A hydraulic ram stands on this part, which also lets the oil in. Heights are from the centre of the ball seat below it.

1. The seat is a 44.2 mm spherical cup. Its rim is 64 mm across and 18 mm up.
2. The ram rocks from 1 degree one way to 10 degrees the other. A 10 mm retaining bolt crosses the seat through its centre, along the rocking axis.
3. The ram's hollow rod stands on top: 63.5 mm outside, 48 mm bore. Oil must pass up into it.
4. The hose fitting has a G 3/8 thread and a 23.8 mm bonded seal, and enters from the side.
5. The ram's sliding gland, 86 mm across, comes down to 89 mm.
6. Rated pressure is 207 bar, which puts 66 kN on the part.

Build quantity: 200 a year.

Everything here is round except the port and the cross hole, so the foot is turned from S355 bar, which also welds well to the rod.

A 44 mm ball sits in the cup. Above it a 32 mm neck gives the room to rock, and carries 66 kN / 804 mm² = 82 MPa. The body widens to the rod's 63.5 mm at a height of 26 mm. At 10 degrees its edge dips to 20 mm, which clears the rim by 2 mm.

The port is 48 mm up. A 28 mm spot face, 3.5 mm deep, gives the seal a flat seat on the round body. From there a 10 mm oilway runs upward only, so neck and ball have no oil drilling.

The top is at 70 mm, 19 mm below the gland, with an 8 mm spigot that centres the rod. The cross hole is 11 mm for the 10 mm bolt, so the ball rests in its cup and the bolt only retains it.

The part in CadQuery (millimetres):

```python
"""Rod foot."""

import math

import cadquery as cq

BALL_D = 44
ROD_D, ROD_BORE = 63.5, 48
FOOT_NECK, FOOT_SHOULDER, FOOT_TOP, PORT_Z, OILWAY = 32, 26, 70, 48, 10
PORT_D = 16.66
PORT_CORE = 15.25
PORT_DEEP = 14
SPOT_D = 28
SPOT_DEEP = 3.5
SPIGOT_L = 8

r, spigot, core = ROD_D / 2, ROD_BORE / 2 - 0.2, PORT_CORE / 2
ball, neck = BALL_D / 2, FOOT_NECK / 2
flat_z = 1 - ball

# its origin is the centre of the ball
foot = (
    cq.Workplane("XZ")
    .moveTo(0, flat_z)
    .lineTo(math.sqrt(ball**2 - flat_z**2), flat_z)
    .threePointArc((ball, 0), (neck, math.sqrt(ball**2 - neck**2)))
    .lineTo(neck, FOOT_SHOULDER)
    .lineTo(r - 1, FOOT_SHOULDER)
    .lineTo(r, FOOT_SHOULDER + 1)
    .lineTo(r, FOOT_TOP - 3)
    .lineTo(r - 3, FOOT_TOP)
    .lineTo(spigot, FOOT_TOP)
    .lineTo(spigot, FOOT_TOP + SPIGOT_L)
    .lineTo(0, FOOT_TOP + SPIGOT_L)
    .close()
    .revolve(360, (0, 0), (0, 1))
)

# oilway, drilled down from the top
oilway = (
    cq.Workplane("XZ", origin=(0, 0, PORT_Z - OILWAY / 2))
    .polyline([(0, -1.8), (OILWAY / 2, 0), (OILWAY / 2, FOOT_TOP), (0, FOOT_TOP)])
    .close()
    .revolve(360, (0, 0), (0, 1))
)

# port in the side: spot face, thread and core drill
port = (
    cq.Workplane("XZ", origin=(0, 0, PORT_Z))
    .polyline([
        (-r, 0),
        (-r, SPOT_D / 2),
        (-r + SPOT_DEEP, SPOT_D / 2),
        (-r + SPOT_DEEP, PORT_D / 2),
        (-r + SPOT_DEEP + PORT_DEEP, PORT_D / 2),
        (-r + SPOT_DEEP + PORT_DEEP, core),
        (0, core),
        (0.6 * core, 0),
    ])
    .close()
    .revolve(360, (0, 0), (1, 0))
)

# cross hole through the ball
cross_hole = cq.Workplane("XZ").circle(11 / 2).extrude(r, both=True)

result = foot.cut(oilway).cut(port).cut(cross_hole)
```
